Background: at each end of a robot shoulder's swing, a striker on the arm meets a replaceable stop on the turret.
- The stop's axis is 222 mm from the joint. The striker's flat face is 36 wide there, centred on that axis.
- The seat is flat, with an M6 thread in its middle. At one of the two places a wall stands 26 from the axis.
- The drive may lean on the stop with its peak torque of 13,500 N m without lasting damage.
- In an overrun at full speed the stop must take 3.8 kJ of motion, with the drive off. The arm's weight can add about 0.5 kJ.
- The arm must be at rest within 40 mm of first contact, or its balancing cylinder runs out of stroke.
- A fitter renews it in minutes.
- 600 a year, and spares.

The stop has two duties: stay whole at 13,500 / 0.222 = 61 kN, and fold in an overrun. A plain steel cup does both, if it is tall enough for the second. I turn it from normalised S355, which is ductile enough to fold.

The outside is 36 mm, so that the whole rim lies under the striker. With a 28 mm bore the wall has 402 mm², which yields at 402 × 345 = 139 kN, well above the drive's push. While it folds I expect about 170 kN. The 3.8 kJ of motion and the weight's 0.5 make 4.3 kJ, or 25 mm of crush.

The cup is 43 high with a floor of 3 mm, which leaves 40 mm of wall to fold. The folds lie solid after about two thirds of that, 26.7 mm, so the cup takes 4.5 kJ, inside the 40 mm allowed. One 38 high would lie solid after 23 mm and 3.9 kJ, 0.4 kJ short, and the arm would end its overrun with a hard blow on the turret. On the same seat the taller cup meets the striker 5 mm or 1.3° sooner, which the 2° between the working swing and a cup 38 high allow. The margin is thin, so it must be tested. One M6 screw holds it through the floor, and its low head stays under the folds.

The model, in build123d:

```python
"""J2 stop cup."""

from collections import namedtuple
from build123d import *

ORIGIN = (0, 0)
EDGE = 0.5  # chamfer on turned pieces, and at tapped holes that stay open
Thread = namedtuple("Thread", "pitch clear head key")
M = {3: Thread(0.5, 3.4, 5.5, 2.5), 4: Thread(0.7, 4.5, 7, 3), 5: Thread(0.8, 5.5, 8.5, 4), 6: Thread(1, 6.6, 10, 5),
     8: Thread(1.25, 9, 13, 6), 10: Thread(1.5, 11, 16, 8), 12: Thread(1.75, 13.5, 18, 10), 16: Thread(2, 17.5, 24, 14)}
Cup = namedtuple("Cup", "outside bore high")
J2_CUP = Cup(36, 28, 43)  # 170 kN over 26.7 mm take 4.5 kJ; arm, rotor and 210 kg bring 3.8 kJ at full speed, and their weight about 0.5 kJ more
CUP_FLOOR = 3
WAYS = {"+X": (1, 0, 0), "-X": (-1, 0, 0), "+Y": (0, 1, 0), "-Y": (0, -1, 0), "+Z": (0, 0, 1), "-Z": (0, 0, -1)}


def point(axis, spot, level):
    """A spot is (y, z) across X, (x, z) across Y and (x, y) across Z."""
    u, v = spot[:2]
    return {"X": (level, u, v), "Y": (u, level, v), "Z": (u, v, level)}[axis[-1]]


def outline(points):
    """A face through (u, v) or (u, v, corner radius)."""
    corners = [p[:2] for p in points]
    if sum(a[0] * b[1] - a[1] * b[0] for a, b in zip(corners, corners[1:] + corners[:1])) < 0:
        corners.reverse()
    with BuildSketch() as sketch:
        Polygon(*corners, align=None)
        for p in points:
            if len(p) > 2:
                fillet(sketch.vertices().sort_by_distance((p[0], p[1], 0))[0], p[2])
    return sketch.face()


def turned(profile, axis="Z", about=ORIGIN):
    """A solid of revolution through (radius, level) or (radius, level, corner radius)."""
    way = Vector(WAYS["+" + axis])
    side = Vector(0, -1, 0) if axis == "Z" else Vector(0, 0, -1)
    with BuildPart() as part:
        revolve(Plane(point(axis, about, 0), side, side.cross(way)) * outline(profile), Axis(point(axis, about, 0), way))
    return part.part


Round = namedtuple("Round", "outside bore")


def stepped(steps, out):
    """The outline of steps as (radius, z), with every free corner chamfered; out is 1 on a shaft and -1 in a bore."""
    points = []
    for k, (d, low, high) in enumerate(steps):
        r = d / 2
        free = [not 0 <= n < len(steps) or out * (d - steps[n][0]) > 3 * EDGE for n in (k - 1, k + 1)]
        points += [(r - out * EDGE, low), (r, low + EDGE)] if free[0] else [(r, low)]
        points += [(r, high - EDGE), (r - out * EDGE, high)] if free[1] else [(r, high)]
    return points


def cup_shape(cup):
    return Round([(cup.outside, 0, cup.high)], [(M[6].clear, 0, CUP_FLOOR), (cup.bore, CUP_FLOOR, cup.high)])


cup = J2_CUP

result = turned(stepped(cup_shape(cup).outside, 1) + [(cup.bore / 2 + EDGE, cup.high), (cup.bore / 2, cup.high - EDGE), (cup.bore / 2, CUP_FLOOR, 0.4), (M[6].clear / 2, CUP_FLOOR), (M[6].clear / 2, 0)])
```
